- Joins punch, stripper and oil spray to the ram of a clinching tong.
- Datum: the ram's front face, 40 across, with an M24 × 1.5 thread and a 26 mm pilot bore 7.5 deep.
- The punch's head, 16 across, starts inside the ram on its own hard seat and ends 3 ahead of the datum. The 54 kN press force goes that way.
- Punch retainer: M20 × 1.5, threaded from 10 to 19 ahead, with a 16.5 mm tail behind.
- Stripper spring: 37.5 outside, 25.5 inside, seated 11 ahead, up to 1.5 kN.
- Stripper body: 48 across, thread M44 × 1.5.
- Oil and air: two M6 elbows, 10 across, which must end near the top wherever the thread tightens. They meet round the retainer's tail.
- Needed: 100 a year.

Everything here is concentric, so the holder is turned from 42CrMo4, with the bore and both front threads cut together. The 16 mm bore runs through from the stem, and the punch reaches its seat in the ram without pressing on the holder.

The stem has an M24 thread to pull and a 25.96 mm pilot to centre; the 48 mm body shuts against the ram's face. In front, a ring groove from 24.5 to 38.5 across holds the spring with 0.5 clearance on each side.

No one can say where a thread will stop. I therefore drill seven M6 ports, 45° apart, use the two that end up highest and plug the others. A hole for a hook spanner takes the eighth place. Each port has an 11 mm spot face, so its elbow seals on a flat. 2 mm ducts lead inward to the space round the retainer's tail, where oil and air mix.

The model, in CadQuery:

```python
"""Punch holder.

z runs forward from the stem's rear end, so the ram's front face is at z = 25; -x is the top.
"""

import cadquery as cq

FINE = 1.5  # pitch of all large fine threads
SPIGOT_PLAY = 0.04  # off the shaft, in a pilot or key
LEAD_IN = 0.5

RAM_NOSE_X = 124
STEM_THREAD, STEM_PILOT, STEM_PILOT_L = 24, 26, 7
STRIPPER_D = 48
STRIPPER_THREAD = 44
STEM_L, HOLDER_BODY, HOLDER_L = 25, 14, 51
HOLDER_X, HOLDER_STEP = RAM_NOSE_X - STEM_L, STEM_L + HOLDER_BODY
PUNCH_HEAD, DISC_T, RETAINER_THREAD = (16, 23.5), 12, 20
DISC_X = RAM_NOSE_X - (28 + 3 * FINE)  # three pitches past a blind thread
PUNCH_X = DISC_X + DISC_T
RETAINER_X = PUNCH_X + PUNCH_HEAD[1]
MIXER_Z, BOSS_THREAD, SPRING_SEAT, SPRING_GROOVE = RETAINER_X - HOLDER_X - 1, (32.5, 44), 36, (24.5, 38.5)
SPIGOT_D = STEM_PILOT - SPIGOT_PLAY

# The outside and the bore as (diameter, z)
HOLDER_OUT = [
    (STEM_THREAD, 0), (STEM_THREAD, 15),
    (21.7, 15), (21.7, STEM_L - STEM_PILOT_L),
    (SPIGOT_D - 2 * LEAD_IN, STEM_L - STEM_PILOT_L), (SPIGOT_D, STEM_L - STEM_PILOT_L + LEAD_IN),
    (SPIGOT_D, STEM_L),
    (STRIPPER_D - 2 * 0.5, STEM_L), (STRIPPER_D, STEM_L + 0.5),
    (STRIPPER_D, HOLDER_STEP),
    (41.7, HOLDER_STEP), (41.7, HOLDER_STEP + 3),
    (STRIPPER_THREAD, HOLDER_STEP + 3), (STRIPPER_THREAD, HOLDER_L),
]
HOLDER_IN = [
    (PUNCH_HEAD[0], 0), (PUNCH_HEAD[0], MIXER_Z - LEAD_IN),
    (PUNCH_HEAD[0] + 2 * LEAD_IN, MIXER_Z),
    (RETAINER_THREAD - FINE, MIXER_Z), (RETAINER_THREAD - FINE, BOSS_THREAD[0]),
    (RETAINER_THREAD, BOSS_THREAD[0]), (RETAINER_THREAD, BOSS_THREAD[1]),
    (SPRING_GROOVE[0], BOSS_THREAD[1]), (SPRING_GROOVE[0], SPRING_SEAT),
    (SPRING_GROOVE[1], SPRING_SEAT), (SPRING_GROOVE[1], HOLDER_L),
]

PORT_Z = 31.5
PORT_SPOT = (11, 0.7)
PORT_THREAD, PORT_CORE = 6, 5
PORT_DEPTH = 6.5
PORT_DRILLED = PORT_DEPTH + 3 * (PORT_THREAD - PORT_CORE)
DUCT = 2
SPRAY_PORTS, SPARE_PORTS = (135, 225), (90, 45, 315, 270, 0)  # degrees round the holder, 180 at the top; the two that end up highest take the hoses
PORT_FACE = STRIPPER_D / 2 - PORT_SPOT[1]

holder = (
    cq.Workplane("XZ")
    .polyline([(d / 2, z) for d, z in HOLDER_OUT + HOLDER_IN[::-1]])
    .close()
    .revolve(360, (0, 0, 0), (0, 1, 0))
)

# Spot face, thread, core hole and duct of one port, as (radius in the holder, radius of the hole)
port = (
    cq.Workplane("XZ", origin=(0, 0, PORT_Z))
    .polyline([
        (PUNCH_HEAD[0] / 2, 0),
        (PUNCH_HEAD[0] / 2, DUCT / 2),
        (PORT_FACE - PORT_DRILLED, DUCT / 2),
        (PORT_FACE - PORT_DRILLED, PORT_CORE / 2),
        (PORT_FACE - PORT_DEPTH, PORT_CORE / 2),
        (PORT_FACE - PORT_DEPTH, PORT_THREAD / 2),
        (PORT_FACE, PORT_THREAD / 2),
        (PORT_FACE, PORT_SPOT[0] / 2),
        (STRIPPER_D / 2 + 1, PORT_SPOT[0] / 2),
        (STRIPPER_D / 2 + 1, 0),
    ])
    .close()
    .revolve(360, (0, 0, 0), (1, 0, 0))
)
for angle in SPRAY_PORTS + SPARE_PORTS:
    holder = holder.cut(port.rotate((0, 0, 0), (0, 0, 1), angle))

# for a hook spanner
spanner_hole = (
    cq.Workplane("YZ", origin=(-STRIPPER_D / 2 - 1, 0, PORT_Z))
    .circle(5 / 2)
    .extrude(4 + 1)
)
holder = holder.cut(spanner_hole)

result = holder
```
